**Background:** Six loose grippers stand in a ring inside the hollow shaft of an 18,000 rpm router spindle and hold the tool. Something must keep them evenly spaced.

**Requirements**
- Hold the grippers 60° apart. Each rocks inward by 4.4° about the outer front edge of its heel, on a 36 mm diameter, and must stay free to do so.
- Shaft: a 24 H7 bore, 4.5 mm deep, ends at a shoulder with an 18 mm hole. This shoulder is the datum.
- Heels: their rear faces lie 7 mm ahead of the datum and start at 19.4 mm diameter. Each has a radial notch 2 mm wide and 3 mm deep.
- A clamping cone with a 17.94 mm shank slides through the middle without touching.
- The part can't be reached once the clamp is built, and must last one million tool changes.
- 400 a year.

The heels already have notches, so I use a ring with six teeth that stand in them. It is turned and parted from 42CrMo4 bar. The teeth are then milled; the gaps between them pass a 6 mm cutter.

The outside is 24.04 h6. In the 24 H7 bore that gives 0.006 to 0.04 mm of grip, so the ring needs no screw. A 0.5 mm chamfer leads it in.

The body is 6 mm long and ends 1 mm behind the heels. When a gripper rocks, the inner rear edge of its heel moves back by 8.3 × sin 4.4° = 0.6 mm, which this gap takes up. The teeth are 3 mm high, so they reach 2 mm into the notches and stay 1 mm off the floor for the same reason. At 1.9 mm wide they leave 0.1 mm of play.

The 18.5 mm bore clears the sliding shank by 0.28 mm all round.

The model, in CadQuery:

```python
"""Gripper crown. Its teeth stand in the notches of the heels and keep the grippers evenly spaced."""

import cadquery as cq

SIX = range(0, 360, 60)
FIT = 0.04
CROWN_D = 24
CROWN_BORE = 18.5
CROWN_LENGTH = 6
NOTCH_DEPTH = 3
CROWN_TOOTH = 1.9

teeth = (
    cq.Workplane("XY")
    .polarArray(CROWN_D / 2, 0, 360, len(SIX))
    .rect(8, CROWN_TOOTH)
    .extrude(CROWN_LENGTH + NOTCH_DEPTH)
)
profile = cq.Workplane("XY").circle((CROWN_D + 1) / 2).extrude(CROWN_LENGTH).union(teeth)

crown = (
    cq.Workplane("XY")
    .circle((CROWN_D + FIT) / 2)
    .circle(CROWN_BORE / 2)
    .extrude(CROWN_LENGTH + NOTCH_DEPTH)
    .faces("<Z")
    .edges(cq.selectors.RadiusNthSelector(-1))
    .chamfer(0.5)
    .intersect(profile)
)

result = crown
```
